This is the driven wheel of a motor belt in a robot arm, on one end of a countershaft. Distances are from the face of the plate that carries the shaft.

- Belt: AT3, 10 mm wide, lying from 2 to 12 mm. A 20-tooth pinion drives it, and the reduction is 3.2:1.
- Bearing sleeve: a fixed collar 43 mm across, up to 6 mm. The nearer bearing fills it from 0 to 6 mm, and its inner ring is 13.8 mm across.
- Shaft: a 6.94 mm square from 5.5 to 10 mm, with an M4 thread in its end.
- A 14 mm end washer, 2.5 mm thick, presses the wheel against the inner ring.
- A fixed cover lies at 14 mm.
- Torque: up to 2.3 Nm.
- Dry, indoors. Two per arm, 200 a year.

The belt and the bearing sleeve want the same space, so the wheel is a cup that fits over the sleeve. Its 44 mm bore leaves 0.5 mm round the collar. The belt's centre is then 4 mm from the bearing's centre. A flat wheel beyond the sleeve would put it 9 mm away and run into the cover.

The reduction gives 64 teeth, 60.7 mm over the tips and 11 mm wide. Inside the cup, a 13.5 mm boss stands 0.5 mm proud, so only the bearing's inner ring is touched. A 15 mm recess in the outer face takes the washer, which ends 1 mm short of the cover.

The 7 mm square engages the shaft over 4 mm. At 2.3 Nm the pressure near its corners is about 36 MPa, which aluminium 6061-T6 bears. The blank is turned from bar, the square broached and the teeth hobbed; with no flanges, the hob runs straight through.

The model, in FreeCAD:

```python
"""Large wheel. z = 0 is the face of the plate that carries the shaft, and the wheel lies below it, so distances from the plate are negative here."""

import math
import FreeCAD as App
import Part
from FreeCAD import Vector


def tip_diameter(teeth):
    return round(teeth * AT3_PITCH / math.pi - 2 * AT3_PITCH_LINE, 2)


AT3_PITCH, AT3_PITCH_LINE = 3, 0.205  # it may pull 600 N, and each tooth in mesh carries 40 N
AT3_GROOVE = 2.5  # the width of a pulley's groove at its tips
GROOVE_DEPTH, GROOVE_FLANK, TOOTH_RADIUS = 1, 25, 0.2
LARGE_WHEEL_TEETH = 64
SQUARE = 7
WHEEL_WASHER_DIAMETER, WHEEL_WASHER_END = 14, -10.5
TENSION_SLEEVE_DIAMETER, TENSION_SLEEVE_START = 43, -6  # it slides in a slot, and so tensions the belt on its pinion
WHEEL_FACE, WHEEL_BACK, WHEEL_CUP_FLOOR, WHEEL_BOSS, WHEEL_PLAY = -12.5, -1.5, -6.5, 13.5, 1
WHEEL_EDGE = 0.3


def involute(base, r):
    angle = math.acos(min(base / r, 1))
    return math.tan(angle) - angle


def rounded_polygon(corners, radius):
    """A closed face with an arc at each corner."""
    arcs = []
    for k, corner in enumerate(corners):
        back = (corners[k - 1] - corner).normalize()
        ahead = (corners[(k + 1) % len(corners)] - corner).normalize()
        half = back.getAngle(ahead) / 2
        reach = radius / math.tan(half)
        middle = (back + ahead).normalize() * (radius / math.sin(half) - radius)
        arcs.append((corner + back * reach, corner + middle, corner + ahead * reach))
    edges = []
    for k, (start, middle, end) in enumerate(arcs):
        edges.append(Part.Arc(start, middle, end).toShape())
        edges.append(Part.LineSegment(end, arcs[(k + 1) % len(arcs)][0]).toShape())
    return Part.Face(Part.Wire(edges))


def toothed(teeth, z):
    """A pulley's section, with a groove on +x."""
    tip = tip_diameter(teeth) / 2
    base = teeth * AT3_PITCH / 2 / math.pi * math.cos(math.radians(GROOVE_FLANK))
    root, mouth = tip - GROOVE_DEPTH, math.asin(AT3_GROOVE / 2 / tip)
    floor = mouth - (involute(base, tip) - involute(base, root))
    corners = []
    for k in range(teeth):
        for r, angle in ((tip, -mouth), (root, -floor), (root, floor), (tip, mouth)):
            a = 2 * math.pi * k / teeth + angle
            corners.append(Vector(r * math.cos(a), r * math.sin(a), z))
    return rounded_polygon(corners, TOOTH_RADIUS)


def cylinder(diameter, z0, z1):
    return Part.makeCylinder(diameter / 2, z1 - z0, Vector(0, 0, z0))


washer_room = WHEEL_WASHER_DIAMETER + WHEEL_PLAY
cup = TENSION_SLEEVE_DIAMETER + WHEEL_PLAY

wheel = toothed(LARGE_WHEEL_TEETH, WHEEL_FACE).extrude(Vector(0, 0, WHEEL_BACK - WHEEL_FACE))

# The room for the washer
wheel = wheel.cut(cylinder(washer_room, WHEEL_FACE, WHEEL_WASHER_END))
wheel = wheel.cut(Part.makeCone(washer_room / 2 + WHEEL_EDGE, washer_room / 2, WHEEL_EDGE, Vector(0, 0, WHEEL_FACE)))

# The cup for the sleeve, with a boss in its middle
boss = cylinder(WHEEL_BOSS, WHEEL_CUP_FLOOR, TENSION_SLEEVE_START)
wheel = wheel.cut(cylinder(cup, WHEEL_CUP_FLOOR, WHEEL_BACK).cut(boss))
wheel = wheel.cut(Part.makeCone(cup / 2, cup / 2 + WHEEL_EDGE, WHEEL_EDGE, Vector(0, 0, WHEEL_BACK - WHEEL_EDGE)))

# The square hole for the shaft
wheel = wheel.cut(Part.makeBox(SQUARE, SQUARE, TENSION_SLEEVE_START - WHEEL_FACE, Vector(-SQUARE / 2, -SQUARE / 2, WHEEL_FACE)))

result = wheel.removeSplitter()
Part.show(result)
```
